Length is the problem with this piston: it has 5.5 mm from the washer in front of it to the cylinder cover behind it, and may not touch the cover.

It runs in a 25 mm bore at 6 bar, 8 at most. Take the washer's rear face as zero. A rod spigot of 6.96 mm stands 1.4 mm proud of it, and a 4.5 × 1 O-ring must seal behind the spigot, squeezed to 0.8. A countersunk M4 screw from the rear clamps the piston to the rod, its head not proud. The piston carries a ring magnet, 24 × 17 × 1.5 mm, held against the washer, and a 21.95 × 1.78 O-ring as its seal. The rod's bush and the crosshead guide the motion, so the piston must not touch the bore. We build 600 a year.

Every tenth of a millimetre is shared out. Magnet hub 1.5, two lands of 0.8 and a 2.2 groove add up to 5.3 mm, which leaves 0.2 before the cover.

Aluminium 6061-T6 is light, and it does not disturb the magnet's field. Hub, rim, groove and pocket are turned in one chucking, so the seal runs true to the rod; the back is countersunk in a jig.

At 24.7 mm the rim keeps 0.15 mm from the bore all round. The groove's root of 22 mm leaves 1.5 mm for the 1.78 ring, a squeeze of 16%. The 16.92 mm hub centres the magnet. In front, a 7 mm pocket 2.2 deep takes the 1.4 mm of spigot and leaves 0.8 for its O-ring. The 9.2 mm countersink swallows the screw head.

CAD program (build123d, mm):

```python
"""Piston. Along z from the hub that carries the magnet."""

from build123d import *

EDGE = 0.3  # broken edges and lead-ins
PLAY = 0.04  # running fits
M4_CLEAR = 4.5
SPIGOT_D = 7
MAGNET_BORE = 17
MAGNET_T = 1.5
PISTON_D, PISTON_LAND, PISTON_GROOVE_D, PISTON_GROOVE_W = 24.7, 0.8, 22, 2.2
PISTON_T = MAGNET_T + 2 * PISTON_LAND + PISTON_GROOVE_W
PISTON_PILOT_L, PISTON_SINK_D = 2.2, 9.2  # the pilot leaves 0.8 behind the spigot for a 1 mm O-ring


def facing(origin, normal):
    """A place on a face, its z pointing out of the metal."""
    return Plane(origin, z_dir=normal).location


def lead_in_hole(d, depth, lead=EDGE):
    CounterSinkHole(d / 2, d / 2 + lead, depth, 90)


r, hub, root = PISTON_D / 2, MAGNET_BORE / 2 - PLAY, PISTON_GROOVE_D / 2
groove = MAGNET_T + PISTON_LAND
with BuildPart() as piston:
    with BuildSketch(Plane.XZ):
        Polygon(
            (0, 0), (hub - EDGE, 0), (hub, EDGE), (hub, MAGNET_T), (r - EDGE, MAGNET_T), (r, MAGNET_T + EDGE),
            (r, groove), (root, groove), (root, groove + PISTON_GROOVE_W), (r, groove + PISTON_GROOVE_W),
            (r, PISTON_T), (0, PISTON_T),
            align=None,
        )
    revolve(axis=Axis.Z)
    with Locations(facing((0, 0, 0), (0, 0, -1))):
        lead_in_hole(SPIGOT_D, PISTON_PILOT_L)
    with Locations((0, 0, PISTON_T)):
        CounterSinkHole(M4_CLEAR / 2, PISTON_SINK_D / 2, counter_sink_angle=90)

result = piston.part
```
